- Inner panel of a microwave drawer's door. It closes the cavity, forms part of the microwave choke and joins the door to its slides.
- Datum: front of the oven's face plate, door shut; x from the middle, y back, z up.
- Cavity mouth: x ±210, z 90 to 285. The panel bears on the plate round it.
- The choke's outer wall stands 23 mm outside the mouth; the channel must be 15 mm wide. Its ring seats at y -19, out to 34 mm.
- Window film: 371 x 148 mm, centred at z 193.5.
- Perforated steel screen, 392 x 169 mm, same centre: welded to the panel's front round the window, to keep the microwaves in.
- Food container: welded to the panel's back by two side flanges at x ±187 to ±200, z 101 to 196, and a lower one from x -186 to 186, z 98 to 114.
- Slide supports seat at y -19, with M4 bolts at x ±264.5, z 160 and 180, and at x ±10, z 35.5.
- Door frame bosses at y -20: x ±268, z 110 and 230; x ±45, z 42.
- Free width: x ±281. A 13 mm tube ends at x 268, y -22.7, z 205. The 9 mm spring in it presses on the panel's front at y -20, and earths the door's steel skin through the panel, its supports and the slides.
- A pull at the door's top puts up to 44 N m into the side supports.
- Steam, fat. 20,000 a year.

The choke needs an inner wall without gaps at its corners, so the panel is a drawn pan, 19 mm deep, in 1 mm DC01 steel. Its face overlaps the mouth by 8 mm, of which 5 are flat inside the 3 mm edge radius. The pan's wall then stands 15 mm from the ring's, and its flange is the channel's floor.

The flange grows into two side ears, 138 mm high, and a tongue below, which take the supports and the door frame. Each ear passes up to 22 N m. Flat sheet would bend easily there, so the ears' outer edges, 556 mm apart, are turned forward as 11 mm rims.

The window opening, 372 x 149 mm, leaves the film 0.5 mm all round. It and the holes are pierced after the draw, so that they keep their shape. The six bolt holes are 5.4 mm, for clinch nuts, since nobody can hold a nut inside the door. Paint covers the welded panel, except for its earth faces, which are masked: a 13 mm circle on the front at x 268, z 205, where the spring presses, and the back where the slide supports seat. Paint there would leave the door's skin unearthed.

CAD program (FreeCAD, mm):

```python
"""Door panel. A drawn pan: its face seals the cavity, its wall and flange are the choke's inner wall and floor, and its ears carry the door."""

import FreeCAD as App
import Part
from FreeCAD import Vector

WIDTH = 606
WINDOW_W, WINDOW_H, WINDOW_Z = 362, 139, 193.5
FILM_W = WINDOW_W + 9
FILM_H = WINDOW_H + 9
THIN = 0.8
SHEET = 1
CAVITY_X = 210
CAVITY_Z = 90
CEILING = 285
MOUTH_Z = (CAVITY_Z + CEILING) / 2
RAIL_Z = 170
RAIL_DEEP = 10
BRACKET_H = 32
RAIL_SEAT = THIN + BRACKET_H
SUPPORT_T = 2
SUPPORT_OUT = RAIL_SEAT + RAIL_DEEP + SUPPORT_T
TAB_Z, TAB_END = SUPPORT_OUT + 9.7, SUPPORT_OUT + 16.5
LAND = 8
CHOKE_D = 19
CHOKE_RIM = 34
EAR_SPAN, EAR_RIM = 556, 11  # across the door panel's ears, whose edges are turned forward to keep the door square on its supports
EAR_X = 268
EAR_Z = (110, 230)
CLEAR = 4
CLINCH = 5.4
SIDES = (-1, 1)


def girth(reach):
    """Length, width and corner radius of an outline this far outside the cavity's mouth."""
    return 2 * (CAVITY_X + reach), CEILING - CAVITY_Z + 2 * reach, reach + 2


# x and z of the screws
TAB_SCREWS = [(s * (CAVITY_X + TAB_Z), RAIL_Z + e * 10) for s in SIDES for e in SIDES] + [(s * 10, CAVITY_Z - TAB_Z) for s in SIDES]
FRAME_SCREWS = [(s * x, z) for s in SIDES for x, z in ((EAR_X, EAR_Z[0]), (EAR_X, EAR_Z[1]), (45, 42))]


def pan(length, width, corner, depth, t, inside, span):
    """All that lies under the outer or the inner face of a pan drawn up from its flange; the inside radii are 2 t. The flange's ends turn down at the span."""
    inset = t * inside
    y = -CHOKE_D - inset

    x, z = span / 2 - inset, width / 2 + 100
    flange = Part.makeBox(2 * x, 20, 2 * z, Vector(-x, y - 20, MOUTH_Z - z))
    bends = [e for e in flange.Edges if e.BoundBox.ZLength > 1 and e.BoundBox.YMin > y - 1]
    flange = flange.makeFillet(3 * t - inset, bends)

    x, z = length / 2 - inset, width / 2 - inset
    raised = Part.makeBox(2 * x, depth, 2 * z, Vector(-x, y, MOUTH_Z - z))
    corners = [e for e in raised.Edges if e.BoundBox.YLength > 1]
    raised = raised.makeFillet(corner - inset, corners)
    rim = [e for e in raised.Edges if e.BoundBox.YMin > y + depth - 0.1]
    raised = raised.makeFillet(3 * t - inset, rim)

    root = App.BoundBox(
        -length / 2 - 1, y - 0.1, MOUTH_Z - width / 2 - 1,
        length / 2 + 1, y + 0.1, MOUTH_Z + width / 2 + 1,
    )
    body = flange.fuse(raised).removeSplitter()
    return body.makeFillet(2 * t + inset, [e for e in body.Edges if root.isInside(e.CenterOfMass)])


def block(length, height, corner, z):
    """A block with rounded corners, as deep as the panel."""
    depth = CHOKE_D + EAR_RIM
    box = Part.makeBox(length, depth, height, Vector(-length / 2, -depth, z - height / 2))
    return box.makeFillet(corner, [e for e in box.Edges if e.BoundBox.YLength > 1])


def holes(places, d, depth=5):
    """Holes through the flange for screws at these places."""
    return [
        Part.makeCylinder(d / 2, depth + 1, Vector(x, 1 - CHOKE_D, z), Vector(0, -1, 0))
        for x, z in places
    ]


PANEL_PAN = (*girth(LAND), CHOKE_D, SHEET)  # length, width, corner, depth, thickness

ears = Part.makeBox(
    WIDTH,
    CHOKE_D + EAR_RIM,
    EAR_Z[1] - EAR_Z[0] + 18,
    Vector(-WIDTH / 2, -CHOKE_D - EAR_RIM, EAR_Z[0] - 9),
)
front = [e for e in ears.Edges if e.BoundBox.XLength > 1 and e.BoundBox.YMax < 1 - CHOKE_D - EAR_RIM]
ears = ears.makeFillet(3, front)
outline = (
    block(*girth(CHOKE_RIM), MOUTH_Z)
    .multiFuse([ears, block(108, 2 * TAB_END, 6, CAVITY_Z)])
    .cut(block(FILM_W + 1, FILM_H + 1, 3.5, WINDOW_Z))
    .removeSplitter()
)

panel = (
    pan(*PANEL_PAN, inside=False, span=EAR_SPAN)
    .cut(pan(*PANEL_PAN, inside=True, span=EAR_SPAN))
    .common(outline)
    .cut(holes(FRAME_SCREWS, CLEAR) + holes(TAB_SCREWS, CLINCH))
    .removeSplitter()
)

result = panel
Part.show(result)
```
